At both ends of a motor's wound core the wire turns round eight poles and needs a frame to lie on. One part should serve both ends. Heights are from the core's end face, positions from the axis.

- Poles 8 mm wide, every 45 degrees; slots from 27.6 to 38.6 mm, with mouths 2.6 mm wide.
- Slot linings, 0.5 mm thick, stand 0.6 mm out of the core.
- Coils: wire 1.09 mm thick, four layers, wound under tension.
- At one end a circuit board lies at height 7.5. Sixteen 1.2 mm pins with knurled feet join it to the coils, at 36.3 mm out and 12.2 mm to each side of every pole's middle, reaching 1.5 mm below the core's face. They are soldered in place.
- Free room: outside a 52 mm round hub, inside an octagon 79.8 mm across flats.
- Windings reach 110 °C; flame-retardant. 40,000 a year.

Guides, posts and pin holes in one insulating piece mean injection moulding. Glass-filled PA6 in a V0 grade stands the winding heat and short soldering, and stays stiff under wire tension.

A plate 1.8 mm thick covers the core's end. Its windows are flush with the linings and its rebate, 0.8 mm deep, laps their ends, so the wire meets no step. Where it turns over a pole the edge is rounded to R1.

Cheeks 18.5 mm wide on the inside and a rim on the outside keep the coil from sliding off. Both are 7.5 mm high and carry the board. Four layers reach about 6.4 mm, 1.1 mm below it.

Sixteen posts go 2.5 mm into the slots' outer corners and locate the frame. They also give the pins depth: each hole is 3.3 mm deep and 1.19 mm across, a light press, and the knurl on the pin's foot holds it. The part draws straight from a two-plate mould, with core pins for the holes.

The model, in CadQuery:

```python
"""Insulator."""

import math
import cadquery as cq

POLES = 8
POLE_W = 8
SHOE_BACK = 27.6  # from the axis
SLOT_BOTTOM = 38.6  # from the axis
SLOT_MOUTH = 2.6
LINER_T = 0.5
REBATE = 0.8
INSULATOR_PLAY = 0.1
PLATE_T = 1.8
PLATE_IN = 26.5
PLATE_OUT = 39.5
NOSE_R = 1
CHEEK_W = 18.5
CHEEK_H = 7.5
MOULD_DRAFT = 0.6
POST_W = 3.2
POST_DEPTH = 2.5  # into the slot
TERMINAL = (1.2, 12)  # diameter and length
TERMINAL_TIGHT = 0.01  # the pin holds by the knurl on its foot, which is not drawn
TERMINAL_DEPTH = 3.3  # in its post
TERMINAL_SIDE = 12.2  # from the pole's middle
ENAMELLED = 1.09  # the wire over its enamel
LEAD_LANE = 37.5  # from the axis
WIRE_LIFT = ENAMELLED / 2 + 0.01
WRAP_R = TERMINAL[0] / 2 + WIRE_LIFT


def lean(height, draft):
    """How far a wall with this draft moves over its height."""
    return abs(height) * math.tan(math.radians(draft))


def polar(radius, angle):
    return radius * math.cos(math.radians(angle)), radius * math.sin(math.radians(angle))


def turned(point, angle):
    return polar(math.hypot(*point[:2]), math.degrees(math.atan2(point[1], point[0])) + angle)


POLE_ANGLES = [360 / POLES * k for k in range(POLES)]
POSTS = [(LEAD_LANE - WRAP_R, side * TERMINAL_SIDE) for side in (-1, 1)]  # beside the pole on +x; seen from the circuit board's side, its coil's start and finish
TERMINALS = [turned(post, angle) for angle in POLE_ANGLES for post in POSTS]


def octagon(apothem, z=0):
    return (
        cq.Workplane("XY")
        .transformed(rotate=(0, 0, 180 / POLES), offset=(0, 0, z))
        .polygon(POLES, 2 * apothem / math.cos(math.pi / POLES))
    )


def slots(inset, height):
    """The eight winding slots, drawn in from the iron by inset."""
    poles = (
        cq.Workplane("XY")
        .polarArray(SHOE_BACK, 0, 360, POLES)
        .rect(SHOE_BACK, POLE_W + 2 * inset)
        .extrude(height)
    )
    return (
        octagon(SLOT_BOTTOM - inset).extrude(height)
        .cut(octagon(SHOE_BACK + inset).extrude(height))
        .cut(poles)
    )


def slot_mouths(width, height):
    """The openings between the pole shoes, through which the winding needle passes."""
    return (
        cq.Workplane("XY")
        .polarArray(SHOE_BACK, 180 / POLES, 360, POLES)
        .rect(POLE_W + 2, width)
        .extrude(height)
    )


def posts(reach):
    """The outlines of the terminal posts in the outer corners of the slots, each joined to the rim as far as reach."""
    r = POST_W / 2
    shape = cq.Workplane("XY")
    for angle in POLE_ANGLES:
        for x, y in POSTS:
            shape = (
                shape.moveTo(*turned((reach, y - r), angle))
                .lineTo(*turned((reach, y + r), angle))
                .lineTo(*turned((x, y + r), angle))
                .threePointArc(turned((x - r, y), angle), turned((x, y - r), angle))
                .close()
            )
    return shape


def insulator_rebate():
    """Takes the ends of the liners."""
    return slots(-INSULATOR_PLAY, REBATE).cut(
        posts(SLOT_BOTTOM - LINER_T - INSULATOR_PLAY).extrude(REBATE)
    )


def make_insulator():
    """Covers one end of the stack. Its windows are flush with the liners, whose ends it laps, so that the wire lies on them all along the pole.

    Cheeks and rim hold the end turns and carry the circuit board. The posts enter the slots and locate the insulator; at the board's end they take the terminal pins.
    """
    cheek_out, rim_in, rise = SHOE_BACK + LINER_T, SLOT_BOTTOM - LINER_T, CHEEK_H - PLATE_T
    cheeks = (
        cq.Workplane("XY", origin=(0, 0, PLATE_T))
        .polarArray((PLATE_IN + cheek_out) / 2, 0, 360, POLES)
        .rect(cheek_out - PLATE_IN, CHEEK_W)
        .extrude(rise, taper=MOULD_DRAFT)
    )
    insulator = (
        octagon(PLATE_OUT).extrude(PLATE_T)
        .union(octagon(PLATE_OUT, PLATE_T).extrude(rise, taper=MOULD_DRAFT))
        .cut(octagon(rim_in + lean(rise, MOULD_DRAFT), CHEEK_H).extrude(-rise, taper=MOULD_DRAFT))
        .cut(octagon(PLATE_IN).extrude(PLATE_T))
        .cut(slots(LINER_T, PLATE_T))
        .cut(slot_mouths(SLOT_MOUTH + 0.4, PLATE_T))
        .union(cheeks)
    )
    noses = insulator.edges().filter(
        lambda edge: abs(edge.Center().z - PLATE_T) < 0.01
        and abs(edge.Length() - (rim_in - cheek_out)) < 0.01
    )
    return (
        noses.fillet(NOSE_R)
        .union(posts(rim_in).extrude(PLATE_T))
        .cut(insulator_rebate())
        .union(posts(rim_in - INSULATOR_PLAY).extrude(-POST_DEPTH, taper=5))
        .copyWorkplane(cq.Workplane("XY", origin=(0, 0, PLATE_T)))
        .pushPoints(TERMINALS)
        .cskHole(TERMINAL[0] - TERMINAL_TIGHT, TERMINAL[0] + 0.4, 90, TERMINAL_DEPTH)
    )


result = make_insulator()
```
